A glass laser tube, 80 mm in diameter and 4.5 kg, lies in two saddles on a gantry that accelerates at 1.5 m/s² and now and then runs into its buffers. Above each saddle a strap must keep the tube down without straining the glass. The saddle's top face lies level with the tube's axis; it is 120 mm wide and 12.7 mm thick, with M4 threads 9 mm deep at 54 mm to each side of the axis. Between strap and glass goes a sponge strip 12.7 mm wide and 3 mm thick, to be squeezed by a third. The strap comes off from above whenever the tube is replaced. Yearly need: 600.

Squeezing the 3 mm sponge to 2 mm sets the inside radius: 40 + 2 = 42 mm. The strap's feet land on the saddle's face before the sponge is pressed any further, so tightening the screws cannot load the glass.

The shape is flat in side view, so I cut it by laser from 12.7 mm 6061 plate, as thick as the saddle and as wide as the sponge. The arch is 4 mm thick at the crown and thicker at the shoulders. The load is light: 4.5 kg at 1.5 m/s² is 7 N for the whole tube, and a buffer stop adds a brief jolt that the sponge softens.

The feet are 6 mm thick and reach 60 mm out, flush with the saddle. A 4.5 mm hole is drilled down through each at 54 mm. That leaves the screw head just clear of the 4 mm fillet beside the arch.

CAD program (build123d, mm):

```python
"""Tube strap."""

import math
from build123d import *

PLATE = 12.7
NEAR, FAR = -1, 1  # the foot at -x, the foot at +x
SIDES = (NEAR, FAR)
CLEAR = {3: 3.4, 4: 4.5, 5: 5.5, 6: 6.6, 8: 9.0}
LASER_D = 80
SADDLE_T = PLATE
LINER = 2
STRAP_SCREW = 54


def spot(axis, along, u=0, v=0):
    """A point from its coordinate on the named axis and its two others, in x, y, z order."""
    return Vector({"x": (along, u, v), "y": (u, along, v), "z": (u, v, along)}[axis])


def rod(d, axis, start, end, at=((0, 0),), mode=Mode.ADD, end_d=None):
    """Cylinders, or cones that end at end_d, along an axis."""
    standing = (Align.CENTER, Align.CENTER, Align.MIN)
    with Locations(*[Plane(spot(axis, start, u, v), z_dir=spot(axis, end - start)).location for u, v in at]):
        if end_d is None:
            Cylinder(d / 2, abs(end - start), align=standing, mode=mode)
        else:
            Cone(d / 2, end_d / 2, abs(end - start), align=standing, mode=mode)


def holes(d, axis, start, end, at=((0, 0),), end_d=None):
    rod(d, axis, start, end, at, Mode.SUBTRACT, end_d)


def rounded(points, closed=True):
    """A wire through (x, y) or (x, y, corner radius)."""
    edges, ends = [], []
    for k, point in enumerate(points):
        here = Vector(point[:2])
        if len(point) == 2:
            ends.append((here, here))
            continue
        back, on = ((Vector(points[j % len(points)][:2]) - here).normalized() for j in (k - 1, k + 1))
        half = math.radians(back.get_angle(on)) / 2
        ends.append((here + back * point[2] / math.tan(half), here + on * point[2] / math.tan(half)))
        crown = here + (back + on).normalized() * point[2] * (1 / math.sin(half) - 1)
        edges.append(Edge.make_three_point_arc(ends[-1][0], crown, ends[-1][1]))
    for (_, a), (b, _) in zip(ends, ends[1:] + ends[:closed]):
        if (b - a).length > 1e-6:
            edges.append(Edge.make_line(a, b))
    return Wire.combine(edges)[0]


class Outline(BaseSketchObject):
    """A polygon whose corners may carry a radius."""

    def __init__(self, *points, mode=Mode.ADD):
        face = Face(rounded(points))
        super().__init__(face if face.normal_at().Z > 0 else -face, mode=mode)


seat = LASER_D / 2 + LINER
with BuildPart() as strap:
    with BuildSketch():
        Outline((-60, 0), (60, 0), (60, 6), (seat + 4, 6, 4), (seat + 4, seat + 4, seat - 7), (-seat - 4, seat + 4, seat - 7), (-seat - 4, 6, 4), (-60, 6))
        Circle(seat, mode=Mode.SUBTRACT)
    extrude(amount=SADDLE_T / 2, both=True)
    holes(CLEAR[4], "y", 0, 6, [(side * STRAP_SCREW, 0) for side in SIDES])

result = strap.part
```
